- One of two side plates that hold a rope wheel above the top beam of a foam cutter.
- Datum: the wheel's axis. The beam's top face is 105 mm below it. The beam is 60 mm wide, with its corners rounded to 8 mm, and its centre line is 50 mm to one side.
- The plate is welded upright onto that face, square to the beam.
- A fixed 20 mm pin passes through both plates and is clamped by a nut. Its washer is 37 mm across; a 27 mm spacer bears on the inside.
- Room: each plate lies between 35 and 40 mm from the wheel's middle plane.
- Load: the rope pulls down with 166 N on each side of the wheel, shared by two plates.
- Indoors; 120 a year.

Two rope strands of 166 N put 166 N on each plate, 50 mm to the side of the beam's centre. That is 8.3 N m at the foot. On a foot 44 mm wide and 5 mm thick it gives about 5 MPa, so S235 sheet that just fills the 5 mm allowed is ample.

The shape follows the offset. The foot is 44 mm wide, as is the flat of the beam's top between its rounded corners, so the welds along both faces of the plate lie on the flat. From there the plate leans out to the axis, where it is about 70 mm wide and rises 30 mm above the pin. The 37 mm washer is therefore fully supported.

The outline is five straight edges, cut by laser. The pin hole is reamed to 20 mm, because the pin must not rock and both plates have to line up. There are no folds: clamped through pin and spacers, the two plates brace each other. They are painted with the beam.

The part in build123d (millimetres):

```python
"""Sheave cheek."""

from build123d import *

X, Y, Z = Vector(1, 0, 0), Vector(0, 1, 0), Vector(0, 0, 1)
TUBE = 60
WALL = 4
POST_X = 1025
BEAM_H = 80
BEAM_Z = 2310
ROPE_X = 985
SHEAVE_R = 90
SHEAVE_Z = 2455
SHEAVE_X = ROPE_X + SHEAVE_R
CHANNEL_T = 5
BORE = 20


def facing(spot, way, across=None):
    """A place at spot whose z axis points along way."""
    return Location(Plane(origin=spot, z_dir=way, x_dir=across or (Y if abs(Vector(way).X) > 0.5 else X)))


def outline(plane, corners, radius=0):
    with BuildSketch(plane) as shape:
        with BuildLine():
            Polyline(*corners, close=True)
        make_face()
        if radius:
            fillet(shape.vertices(), radius)
    return shape.sketch


def holes(d, depth, spots, way=Z):
    """Holes that reach depth each way from their spots."""
    with Locations(*[facing(spot, way) for spot in spots]):
        Cylinder(d / 2, 2 * depth, mode=Mode.SUBTRACT)


low, back = BEAM_Z + BEAM_H / 2 - SHEAVE_Z, POST_X - SHEAVE_X  # about the sheave's axis
with BuildPart() as cheek:
    extrude(outline(Plane.XZ, [(back - TUBE / 2 + 2 * WALL, low), (back + TUBE / 2 - 2 * WALL, low), (35, -15), (25, 30), (-30, 30)]), amount=CHANNEL_T / 2, both=True)
    holes(BORE, CHANNEL_T, [(0, 0, 0)], Y)

result = cheek.part
```
